- The idle spindle of a rotary axis: it carries a chuck on a removable plate and turns with the work at up to 60 rev/min.
- Datum: the plate's front face, z = 0, with negative values toward the rear.
- Plate: bore 22 mm. It seats backward at z = -9, in a recess 33 mm across. The chuck's recess floor is at z = 3. Two 90 degree cone-point M6 screws come in radially at z = -4.5, 120 degrees apart.
- Dust washer: z = -12 to -15, bore 21.5 mm.
- Two 6002 bearings (15 x 32 x 9 mm, inner ring 20.4 mm outside) between z = -15 and -39, with spacers between them.
- A 2.5 mm washer and a KM 2 nut (M15 x 1, 5 mm high) clamp them from behind.
- Loads: 50 N at z = 60; a key bends the shaft with 15 N m.
- 300 a year, among cutting dust.

Every seat is round and on one axis, so the shaft is turned from C45 bar, 52 mm long. The nose is 21.98 mm across and ends at z = 2.5, which is 0.5 mm short of the chuck's recess floor, so the plate's face does the seating. A 32 mm collar takes the plate's thrust and covers the dust washer's bore with a 0.5 mm gap.

Two dimples lie 0.3 mm nearer the collar than the screws. The cones therefore pull the plate back against it.

Behind a 20.4 mm neck the journal is 15.01 mm, a light press for the inner rings. A relief groove of 14.4 mm lets them seat against the shoulder. It is the weakest place under the key: 15,000 x 32 / (π x 14.4³) = 51 MPa, low for C45. The M15 x 1 thread ends about 3 mm behind the nut.

The part in build123d (millimetres):

```python
"""Tail shaft."""

from build123d import *

LEAD_IN = 0.5
FOOT_L = 45
TAIL_X = 16
TAIL_L = FOOT_L - TAIL_X
TAIL_GAP = 2  # block to flange
TAIL_BEARING = (15, 32, 9, 20.4)  # 6002: bore, outside, width, inner ring
TAIL_WASHER_T = 2.5
TAIL_NUT = (15, 25, 5, 21)  # DIN 981 KM 2: thread, outside, height, end of its bevel
TAIL_END_X = 7.5
HEAD_L = 68
HEAD_GAP = 3  # flange to block
DUST_T = 3
LIP_T = 2
JOURNAL_OVER = 0.01
TAIL_DRAW = 0.08
RELIEF_W = 2
RELIEF_DEEP = 0.7
UNDERCUT = 0.3
REGISTER_DEEP = 3
PILOT_PLAY = 0.02
FLANGE_T = 10
SPIGOT_H = REGISTER_DEEP - 0.5
NOSE_D, NOSE_COLLAR, NOSE_RECESS = 22, (32, 2.5), (33, 1)  # the back plate sits on the spindle's nose, against its collar
NOSE_SCREW_Z = -4.5
NOSE_SCREW_ANGLES = (62, 182)
DIMPLE, DIMPLE_DRAW = (2, 2.2, 5.6), 0.3  # pilot, depth, mouth; the dimples lie nearer the collar, so the cones draw the plate on


def hole(d, depth):
    """A hole that goes down from each of the current locations."""
    Cylinder(d / 2, depth, align=(Align.CENTER, Align.CENTER, Align.MAX), mode=Mode.SUBTRACT)


def seat(d, depth, mouth=LEAD_IN):
    """A hole with a lead-in."""
    hole(d, depth)
    Cone(d / 2, d / 2 + mouth, mouth, align=(Align.CENTER, Align.CENTER, Align.MAX), mode=Mode.SUBTRACT)


def half_section(points):
    """The half section of a turned piece, from (radius, z)."""
    with BuildSketch(Plane.XZ) as section:
        Polygon(*points, align=None)
    return section.sketch


def facing(origin, out, x_dir=(0, 0, 1)):
    return Location(Plane(origin, x_dir, out))


TAIL_CHUCK_X = FOOT_L + TAIL_GAP + FLANGE_T
MAIN_SHOULDER, TAIL_SHOULDER = (-FLANGE_T - gap - DUST_T for gap in (HEAD_GAP, TAIL_GAP))
MAIN_STACK, TAIL_STACK = (length - DUST_T - LIP_T for length in (HEAD_L, TAIL_L))
TAIL_NUT_Z = TAIL_SHOULDER - TAIL_STACK + TAIL_DRAW - TAIL_WASHER_T
TAIL_END = TAIL_END_X - TAIL_CHUCK_X
NOSE_Z = NOSE_RECESS[1] - FLANGE_T


def journal_r(bearing):
    return (bearing[0] + JOURNAL_OVER) / 2


def nose_outline(bearing, shoulder):
    """From the nose's end over the collar to the start of the journal."""
    r, collar, neck, back, c = (NOSE_D - PILOT_PLAY) / 2, NOSE_COLLAR[0] / 2, bearing[3] / 2, NOSE_Z - NOSE_COLLAR[1], LEAD_IN
    return [(r - c, SPIGOT_H), (r, SPIGOT_H - c), (r, NOSE_Z), (collar - RING_EDGE, NOSE_Z), (collar, NOSE_Z - RING_EDGE), *[(collar, back), (neck, back)] * (neck < collar),
            (neck, shoulder), (bearing[0] / 2 - UNDERCUT, shoulder), (bearing[0] / 2 - UNDERCUT, shoulder - RELIEF_W), (journal_r(bearing), shoulder - RELIEF_W)]


def dimples():
    with Locations(*[Rot(0, 0, a) * facing((NOSE_D / 2, 0, NOSE_SCREW_Z - DIMPLE_DRAW), (1, 0, 0)) for a in NOSE_SCREW_ANGLES]):
        seat(*DIMPLE[:2], (DIMPLE[2] - DIMPLE[0]) / 2)


def thread_outline(d, start, end):
    """A nut's thread with its relief, from the shoulder at start to the thread's end."""
    root = d / 2 - RELIEF_DEEP
    return [(root, start), (root, start - RELIEF_W), (d / 2, start - RELIEF_W), (d / 2, end + RELIEF_DEEP), (root, end)]


TAIL_THREAD_Z = TAIL_NUT_Z + 1.5
RING_EDGE = 0.3

with BuildPart() as shaft:
    revolve(half_section([(0, SPIGOT_H), *nose_outline(TAIL_BEARING, TAIL_SHOULDER), (journal_r(TAIL_BEARING), TAIL_THREAD_Z),
                          *thread_outline(TAIL_NUT[0], TAIL_THREAD_Z, TAIL_END), (0, TAIL_END)]), Axis.Z)
    dimples()

result = shaft.part
```
